This curved cover piece for a toy robot serves as the left half of its robe and as the left forearm's armour. A mirrored twin is made separately.

Datum: the first end hole's axis, at the wide end. "Along" runs to the tip, "across" from the straight edge, "behind" away from the visible face.

- Wide end, pins along the piece: at the datum, and at 8 across, 8 behind.
- Straight edge, pins pointing across: at 20 and 36 along. The beam they come from ends 4.1 short of the datum.
- From behind: a pin at 12 along, 16 across. The wall it comes from lies 12.1 behind.
- Pins are 4.8 mm with 5.8 mm collars that sink 0.8 mm. Their lips need an edge 7.0 mm deep to snap behind.
- It should cover at least 50 x 20 mm and taper to a tip.
- It must look smooth, weigh little and stand 20 N on each pin.
- 200,000 a year.

Pins arrive from three directions, but the visible face should stay a thin shell. So I use a 1.2 mm ABS skin, curved to a 30 mm radius, and add material only where pins enter. A block at the wide end carries the end holes, a rail carries those of the straight edge, and a round boss reaches back to meet the wall.

The piece is 55.9 mm long, and its tip is rounded to 3 mm. End block and rail are 7 mm deep, so a pin's lip snaps behind them inside the shell. The end block is cored, because a solid lump would sink and show on the face. So is the rail: solid, it would be at least 3.1 mm thick between its holes, behind a 1.2 mm skin, and the face would sink there. A pocket between each two holes, 5.8 mm deep from the straight edge, leaves 1.1 mm round the holes, 0.6 mm round their counterbores and 1.2 mm under the face; the slide for the edge holes forms it.

Over the boss, a pocket opens through the face and runs out at the rim, so that pin hole can be formed from both sides. The mould parts along a curved line, and one slide each forms the end holes and the edge holes. Left open, the gap between the end block and the pocket's wall would be a slit only 0.2 to 0.3 mm wide and over 3 mm deep, and the steel that forms it would soon break. So I fill it from 13.2 across to the rim, down to the pocket's underside at 5.2 behind; the steel that is left beside the fill is at least 1 mm thick. Block, fill and wall together would be a lump 2.7 mm thick and sink, so the end block's coring runs deeper there, to 7.3 along, and leaves 1.2 to 1.5 mm to the pocket. That coring ends at 17 across, though, and from there to the rim the block is still solid and up to 3.2 mm thick, so the face would sink there. Before the mould is made, the coring must reach on, to 1.2 mm from the face and from the rim. I add a third end hole and a third edge hole on the 8 mm grid.

The model, in build123d:

```python
"""Long panel A."""

import math
from functools import cache
from build123d import *

GRID = 8.0
BEAM_W = 7.4
BEAM_T = 7.8
HOLE_D, SEAT_D, SEAT_H = 4.9, 5.9, 0.8  # pin hole and its counterbore; the standard's is 6.2 and leaves a thinner wall
LAND, FLARE = 5.4, 0.04  # the straight middle of a hole, which grips, and how much its ends widen for draft
HOLE_L = 7.0  # a hole that is cored from one side ends here, and the pin's lip snaps behind it
END_PLAY = 0.1  # what a piece falls short of its grid cell
DRAFT = 0.7
PANEL_T, PANEL_R, PANEL_W, PANEL_TIP_R, PANEL_NECK = 1.2, 30.0, 19.9, 3.0, 3.0  # wall, radius of the face, width from the first end hole's axis to the rim
PANEL_SEAM = BEAM_T / 2 - PANEL_R + math.sqrt((PANEL_R - PANEL_T) ** 2 - PANEL_W**2)  # height of the rim
SHORT_PANEL, LONG_PANEL, PANEL_POCKET = 5, 7, 7.0
PANEL_TIP = {SHORT_PANEL: 2.8, LONG_PANEL: 1.8}  # the point that the tip's radius rounds off
PANEL_RIM = {SHORT_PANEL: [(26.5, 18.5)], LONG_PANEL: [(54.5, 3.0), (44.0, 14.3)]}
PANEL_HOLE, PANEL_END_HOLES = (1.5 * GRID, 2 * GRID), [(0, 0), (GRID, -GRID), (2 * GRID, -GRID)]  # (x, y) and (y, z)
PANEL_CORE = [(4.0, 2.3), (9.5, 1.0), (15.5, -2.2), (15.0, -3.9), (12.0, -4.9), (8.0, -3.9), (4.2, -3.3)]
PANEL_DEEP_CORE = [(14.4, -1.2), (17.0, -2.9), (17.0, -4.1), (14.4, -4.1)]  # deeper coring, where the end block joins the pocket's wall
PANEL_FILL = 13.2  # from here to the rim, end block and pocket's wall are one: a slit between them would need steel too thin to last
POCKET_RING = 7.1  # what the rail's coring leaves round each hole


def turned(profile, axis=Axis.Z):
    """A body of revolution from (radius, place along the axis) corners."""
    with BuildPart() as body:
        with BuildSketch(Plane.XZ):
            Polygon(*(p if axis == Axis.Z else p[::-1] for p in profile), align=None)
        revolve(axis=axis)
    return body.part


@cache
def pin_hole(both_ends=True):
    """Along z through one grid cell, counterbored at +z and, if both_ends, at -z."""
    r, seat, end = HOLE_D / 2, BEAM_T / 2 - SEAT_H, GRID / 2 + END_PLAY
    half = [(r, LAND / 2), (r + FLARE / 2, seat), (SEAT_D / 2, seat), (SEAT_D / 2 + FLARE, end), (0, end)]
    return turned(([(x, -z) for x, z in half[::-1]] if both_ends else [(0, -end), (r, -end)]) + half)


def under_skin(inset):
    """All that lies under a fairing's outer face, less inset."""
    with BuildPart() as room:
        with BuildSketch(Plane.YZ.offset(-2 * GRID)):
            with Locations((0, BEAM_T / 2 - PANEL_R)):
                Circle(PANEL_R - inset)
                Rectangle(PANEL_R, PANEL_R - inset, align=(Align.MAX, Align.MIN))
        extrude(amount=(LONG_PANEL + 4) * GRID)
    return room.part


def panel_pocket(width, floor):
    """A column over the fairing's face hole that runs out through the rim."""
    with BuildPart() as column:
        with BuildSketch(Plane.XY.offset(floor)):
            SlotCenterPoint((PANEL_HOLE[0], PANEL_HOLE[1] + GRID / 2), PANEL_HOLE, width)
        extrude(amount=BEAM_T - floor, taper=-2 * DRAFT)
    return column.part


def panel_edge_holes(cells):
    return [(k + 0.5) * GRID for k in range(2, min(cells - 1, 5))]


@cache
def fairing(cells):
    """x runs from the wide end to the tip, y from the straight edge across, z out of the face."""
    length, edge, low, holes = cells * GRID - END_PLAY, -BEAM_T / 2, -GRID - BEAM_T / 2, panel_edge_holes(cells)
    half_hole = pin_hole(False).split(Plane.XY.offset(GRID / 2 - HOLE_L - 0.15))
    with BuildPart() as skin:
        with BuildSketch(Plane.XY.offset(-GRID)) as plan:
            Polygon((END_PLAY, edge), (length + PANEL_TIP[cells], edge), *PANEL_RIM[cells], (2 * GRID + 1, PANEL_W), (END_PLAY, PANEL_W), align=None)
            fillet(plan.vertices().filter_by_position(Axis.X, 3 * GRID, 2 * length), PANEL_TIP_R)
        extrude(amount=2 * GRID)
        add(under_skin(PANEL_T), mode=Mode.SUBTRACT)
    with BuildPart() as block:  # at the wide end, with three holes along x
        with BuildSketch(Plane.YZ) as lobes:
            Polygon((edge, GRID), (edge, -BEAM_T / 2), (PANEL_NECK, -BEAM_T / 2), (GRID / 2, low), (PANEL_W - 0.2, low), (PANEL_W, PANEL_SEAM), (PANEL_W, GRID), align=None)
            fillet(lobes.vertices().group_by(Axis.Y)[0] + lobes.vertices().group_by(Axis.Y)[2].sort_by(Axis.X)[:1], BEAM_W / 2)
        extrude(amount=GRID)
        with BuildSketch(Plane.XZ):
            Polygon((END_PLAY, low), (HOLE_L - 0.1, low), (HOLE_L + END_PLAY, GRID / 2), (END_PLAY, GRID / 2), align=None)
        extrude(amount=3 * GRID, both=True, mode=Mode.INTERSECT)
    with BuildPart() as rail:  # along the straight edge
        with BuildSketch(Plane.XZ.offset(-edge)) as outline:
            first, last = holes[0] - BEAM_W / 2, holes[-1] + BEAM_W / 2
            Polygon((first - 0.1, GRID / 2), (first, -BEAM_W / 2), (last, -BEAM_W / 2), (last + 0.1, GRID / 2), align=None)
            fillet(outline.vertices().group_by(Axis.Y)[0], BEAM_W / 2 - 0.2)
        extrude(amount=GRID, dir=(0, 1, 0))
        with BuildSketch(Plane.YZ):
            Polygon((edge, -GRID / 2), (edge + HOLE_L - 0.15, -GRID / 2), (edge + HOLE_L, GRID / 2), (edge, GRID / 2), align=None)
        extrude(amount=length, mode=Mode.INTERSECT)
    with BuildPart() as panel:
        add(panel_pocket(PANEL_POCKET + 2 * PANEL_T, -GRID / 2 - PANEL_T))
        with BuildSketch(Plane.XY.offset(-GRID / 2 - PANEL_T)):  # joins the pocket's wall to the end block
            with Locations((PANEL_HOLE[0], PANEL_FILL)):
                Rectangle(PANEL_HOLE[0] - HOLE_L + 1, GRID, align=(Align.MAX, Align.MIN))
        extrude(amount=GRID, taper=-DRAFT)
        Box(length, PANEL_W, 3 * GRID, align=(Align.MIN, Align.MIN, Align.CENTER), mode=Mode.INTERSECT)
        with Locations((0, 0, -BEAM_T / 2)):  # room for what lies under the face
            Box(length, 3 * GRID - 2 * END_PLAY, GRID, align=(Align.MIN, Align.CENTER, Align.MAX), mode=Mode.SUBTRACT)
        with BuildSketch(Plane.XY.offset(low)):
            with Locations(PANEL_HOLE):
                Circle(BEAM_W / 2 - 0.1)
        extrude(amount=BEAM_T - 0.5, taper=-DRAFT)
        add([skin.part, block.part, rail.part])
        add(under_skin(0), mode=Mode.INTERSECT)
        add(panel_pocket(PANEL_POCKET, -GRID / 2 - END_PLAY), mode=Mode.SUBTRACT)
        with Locations((*PANEL_HOLE, -GRID)):
            add(pin_hole(), mode=Mode.SUBTRACT)
        with Locations(*(Pos(GRID / 2, y, z) * Rot(0, -90, 0) for y, z in PANEL_END_HOLES)):
            add(half_hole, mode=Mode.SUBTRACT)
        with Locations(*(Pos(x, 0, 0) * Rot(90, 0, 0) for x in holes)):
            add(half_hole, mode=Mode.SUBTRACT)
        for corners, depth in ((PANEL_CORE, HOLE_L - PANEL_T), (PANEL_DEEP_CORE, PANEL_HOLE[0] - PANEL_POCKET / 2 - PANEL_T)):
            with BuildSketch(Plane.YZ) as core:  # coring of the end block
                Polygon(*corners, align=None)
                fillet(core.vertices(), 0.6)
            extrude(amount=depth, taper=1, mode=Mode.SUBTRACT)
        with BuildSketch(Plane.XZ.offset(-edge)):  # coring of the rail, between its holes
            with Locations(((holes[0] + holes[-1]) / 2, 0)):
                Rectangle(holes[-1] - holes[0], BEAM_T - 2 * PANEL_T)
            with Locations(*((x, 0) for x in holes)):
                Circle(POCKET_RING / 2, mode=Mode.SUBTRACT)
        extrude(amount=PANEL_T - HOLE_L, taper=DRAFT, mode=Mode.SUBTRACT)
    return panel.part


result = fairing(LONG_PANEL)
```
